- Fixed body of a milling spindle cartridge; 300 a year. Positions run rearward from its front face.
- Slides into a machine head's 90 mm bore. The head's seat is at 60 mm, with six M6 screws on a 102 mm circle and a 5 mm dowel. Two M6 jack screws, threaded in the front cover on the same circle, reach through the flange to push the cartridge off the seat. Room at the seat: 135 mm across.
- Front bearing pair: 80 mm outside, from 13 to 53 mm, clamped by a cover whose spigot fills the first 13 mm. Three M6 screws on the same circle hold the cover.
- Rear pair: 72 mm outside, from 133 to 165 mm, free to slide 1 mm each way. A cover with an M76 x 1 thread closes the rear at 173 mm.
- The rotor between the pairs is 59 mm across.
- Radial loads: up to 2.5 kN front, 1.8 kN rear.
- Water at 2 bar must cool the barrel; the head's bore surrounds it and holds the rear seal.
- Oil mist must reach 33 and 149 mm and drain away. The head feeds the first at its seat and the second through its bore, and takes back what drains at both. The cover's spigot has a 3 mm return hole at 10 mm. Seal air must pass to the cover.

The two bearing seats and the 90 mm bore set the walls. The 80 mm seat lies inside a 116 mm flange, 60 mm thick. The slimmer rear seat leaves 9 mm of barrel, and the cover thread 7 mm.

Between the seats a 70 mm waist clears the rotor and gives the front pair a shoulder at 53 mm. Four grooves, 7 mm wide and 3 mm deep, run round the barrel over this waist, leaving 7 mm beneath. Flats on alternate sides of the lands carry water from groove to groove, and an O-ring groove seals the front.

Mist and return ducts are straight 3 mm drillings from the flange's rear, met by cross holes from the rim with M4 threads for plugs. A 5 mm vent drains the waist.

It is turned from hollow 16MnCr5 bar, drilled, milled, case-hardened and ground. The hard barrel resists scoring when it is pushed in and out of the head. Run-out grooves let the wheel finish each seat up to its shoulder.

The model, in build123d:

```python
"""Housing."""

from collections import namedtuple
from math import radians, tan
from build123d import *

Groove = namedtuple("Groove", "mouth root z width")
Holes = namedtuple("Holes", "places d depth thread thread_depth sink point", defaults=(0, 0, 0, 118))
Bearing = namedtuple("Bearing", "d width edge ball balls jet_angle")
PITCH = {3: 0.5, 4: 0.7, 5: 0.8, 6: 1, 10: 1, 76: 1}  # of the tapped holes and the rear cover
EDGE = 0.5
UNDERCUT_W, UNDERCUT_STEP = 2, 0.6  # wheel run-out at a ground shoulder


def spaced(count, start=0):
    return [start + 360 * i / count for i in range(count)]


def on_front(circle, z, angles):
    return [Rot(Z=a) * Pos(circle / 2, 0, z) * Rot(X=180) for a in angles]


def on_rear(circle, z, angles):
    return [Rot(Z=a) * Pos(circle / 2, 0, z) for a in angles]


def on_rim(d, z, angles, rise=0):
    """Places on a diameter; a hole from there climbs toward the axis by `rise` degrees."""
    return [Rot(Z=a) * Pos(d / 2, 0, z) * Rot(Y=90 + rise) for a in angles]


def tapped(places, size, thread_depth, depth):
    return Holes(places, size - PITCH[size], depth, size, thread_depth, size + PITCH[size])


FRONT_BEARING, REAR_BEARING = Bearing(80, 16, 1, 8.7, 19, 30), Bearing(72, 12, 0.6, 6.35, 25, 40)
SPACER_W = 8
FRONT_PAIR_W, REAR_PAIR_W = (2 * b.width + SPACER_W for b in (FRONT_BEARING, REAR_BEARING))
FRONT_BORE, FLOAT_BORE = FRONT_BEARING.d, REAR_BEARING.d + 0.01  # JS5 and G5
HOUSING_Z = 32
FRONT_PAIR_Z = 45
REAR_PAIR_Z = 165
FLANGE_D, FLANGE_L, BARREL_D, HOUSING_L = 116, 60, 90, 173
WAIST_BORE, FRONT_SEAT = 70, FRONT_PAIR_Z + FRONT_PAIR_W - HOUSING_Z
REAR_SEAT = REAR_PAIR_Z - HOUSING_Z - 1  # the rear pair floats
REAR_THREAD, REAR_THREAD_Z = 76, HOUSING_L - 7.5  # takes the rear cover, beyond the bearing seat
BARREL_RELIEF = Groove(REAR_THREAD, REAR_THREAD + UNDERCUT_STEP, REAR_THREAD_Z, 1.5)
JACKET_ROOT, JACKET_START, JACKET_W, JACKET_PITCH = 84, 80.5, 7, 13
JACKET = [Groove(BARREL_D, JACKET_ROOT, JACKET_START + i * JACKET_PITCH, JACKET_W) for i in range(4)]
LAND_W = JACKET_PITCH - JACKET_W
CROSSINGS = [(side, g.z + JACKET_W + LAND_W / 2) for side, g in zip((-1, 1, -1), JACKET)]
JACKET_SPOT = Holes(on_rim(JACKET_ROOT, 111, [-45]), 3, 0.4)
JACKET_SEAL = Groove(BARREL_D, 85.2, 71.5, 4)  # the jacket's other seal sits in the milling head
BARREL_UNDERCUT = Groove(BARREL_D, BARREL_D - UNDERCUT_STEP, FLANGE_L, UNDERCUT_W)
SEAT_UNDERCUTS = [Groove(b.d, b.d + UNDERCUT_STEP, z, UNDERCUT_W) for b, z in ((FRONT_BEARING, FRONT_SEAT - UNDERCUT_W), (REAR_BEARING, REAR_SEAT))]
BOLT_CIRCLE, BOLT_HOLE, BOLT_ANGLES, JACK_ANGLES, COVER_ANGLES = 102, 6.6, spaced(6, 22), spaced(2, 112), (55, 175, 280)
FLANGE_HOLES = Holes(on_front(BOLT_CIRCLE, 0, BOLT_ANGLES + JACK_ANGLES), BOLT_HOLE, FLANGE_L + 1)
FLANGE_MOUTHS = Holes(on_rear(BOLT_CIRCLE, FLANGE_L, BOLT_ANGLES + JACK_ANGLES), BOLT_HOLE, 1, sink=BOLT_HOLE + 2 * EDGE)
LOCATING_HOLE = Holes(on_rear(BOLT_CIRCLE, FLANGE_L, [127]), 5.2, 7, sink=6)  # the head's 5 mm dowel allows one position
COVER_TAPS = tapped(on_front(BOLT_CIRCLE, 0, COVER_ANGLES), 6, 14, 18)
PORT_Z, PORT_FACE_D = 50, FLANGE_D - 2
PORT_FACE = Holes(on_rim(FLANGE_D, PORT_Z, [0]), 15, (FLANGE_D - PORT_FACE_D) / 2, point=180)
PORT = tapped(on_rim(PORT_FACE_D, PORT_Z, [0]), 10, 9.5, 11)  # M10 x 1 well for a bearing temperature probe
DUCT_CIRCLE, DUCT_D, AIR_ANGLE = 100, 3, -11
AIR_DUCT = Holes(on_front(DUCT_CIRCLE, 0, [AIR_ANGLE]), DUCT_D, FLANGE_L + 1)
AIR_SEAL_SEAT = Holes(AIR_DUCT.places, 6.2, 1.2, point=180)
MIST_ANGLE, MIST_Z, RETURN_ANGLE, RETURN_Z, VENT_Z = 160, FRONT_SEAT - FRONT_PAIR_W / 2, 14, 10, 66
MIST_DUCT = Holes(on_rear(DUCT_CIRCLE, FLANGE_L, [MIST_ANGLE]), DUCT_D, FLANGE_L - MIST_Z)
MIST_CROSS = tapped(on_rim(FLANGE_D, MIST_Z, [MIST_ANGLE]), 4, 6, 19)
MIST_INLET = Holes(on_rim(BARREL_D, REAR_PAIR_Z + REAR_PAIR_W / 2 - HOUSING_Z, [0]), DUCT_D, 10)
RETURN_DUCT = Holes(on_rear(DUCT_CIRCLE, FLANGE_L, [RETURN_ANGLE]), DUCT_D, FLANGE_L - RETURN_Z)
RETURN_CROSS = MIST_CROSS._replace(places=on_rim(FLANGE_D, RETURN_Z, [RETURN_ANGLE]))
WAIST_VENT = Holes(on_rim(BARREL_D, VENT_Z, [180]), 5, 11)
DUCT_MOUTHS = Holes(on_rear(DUCT_CIRCLE, FLANGE_L, [AIR_ANGLE, MIST_ANGLE, RETURN_ANGLE]), DUCT_D, 1, sink=DUCT_D + EDGE)


def sleeve(d, z0, z1, edge=EDGE):
    return [(d, z0, edge), (d, z1, edge)]


HOUSING = (
    [*sleeve(FLANGE_D, 0, FLANGE_L), (BARREL_D, FLANGE_L), (BARREL_D, HOUSING_L, 1)],
    [(FRONT_BORE, 0, 1), (FRONT_BORE, FRONT_SEAT), *sleeve(WAIST_BORE, FRONT_SEAT, REAR_SEAT),
     (FLOAT_BORE, REAR_SEAT), (FLOAT_BORE, REAR_THREAD_Z, EDGE), (REAR_THREAD, REAR_THREAD_Z), (REAR_THREAD, HOUSING_L, EDGE)])


def half_section(outside, inside):
    corners = [*outside, *reversed(inside)]
    with BuildSketch(Plane.XZ) as sketch:
        Polygon(*[(d / 2, z) for d, z, *_ in corners], align=None)
        for d, z, *edge in corners:
            if edge:
                chamfer(sketch.vertices().sort_by_distance((d / 2, z))[0], edge[0])
    return sketch.sketch


def solid_section(*outside):
    return half_section(outside, [(0, z) for d, z, *_ in (outside[0], outside[-1]) if d])


def cut_grooves(*grooves):
    for mouth, root, z, width in grooves:
        low, high = sorted((mouth, root))
        revolve(half_section([(high, z), (high, z + width)], [(low, z), (low, z + width)]), Axis.Z, mode=Mode.SUBTRACT)


def point_length(holes):
    return holes.d / 2 * tan(radians(90 - holes.point / 2))


def cut_holes(*patterns):
    for holes in patterns:
        mouth = holes.thread or holes.d
        outline = [(0, -holes.depth - point_length(holes)), (holes.d, -holes.depth)]
        if holes.thread:
            outline += [(holes.d, -holes.thread_depth), (mouth, -holes.thread_depth)]
        if holes.sink:
            outline += [(mouth, (mouth - holes.sink) / 2)]
        drill = revolve(solid_section(*outline, (holes.sink or mouth, 0), (holes.sink or mouth, 1)), Axis.Z, mode=Mode.PRIVATE)
        with Locations(*holes.places):
            add(drill, mode=Mode.SUBTRACT)


with BuildPart() as housing:
    revolve(half_section(*HOUSING), Axis.Z)
    cut_grooves(*JACKET, JACKET_SEAL, BARREL_UNDERCUT, BARREL_RELIEF, *SEAT_UNDERCUTS)
    with Locations(*[(side * BARREL_D / 2, 0, z) for side, z in CROSSINGS]):  # flats lead the water on
        Box(BARREL_D - JACKET_ROOT, BARREL_D, LAND_W, mode=Mode.SUBTRACT)
    cut_holes(FLANGE_HOLES, FLANGE_MOUTHS, LOCATING_HOLE, COVER_TAPS, PORT_FACE, PORT, AIR_DUCT, AIR_SEAL_SEAT)
    cut_holes(MIST_DUCT, MIST_CROSS, MIST_INLET, RETURN_DUCT, RETURN_CROSS, WAIST_VENT, DUCT_MOUTHS, JACKET_SPOT)

result = housing.part
```
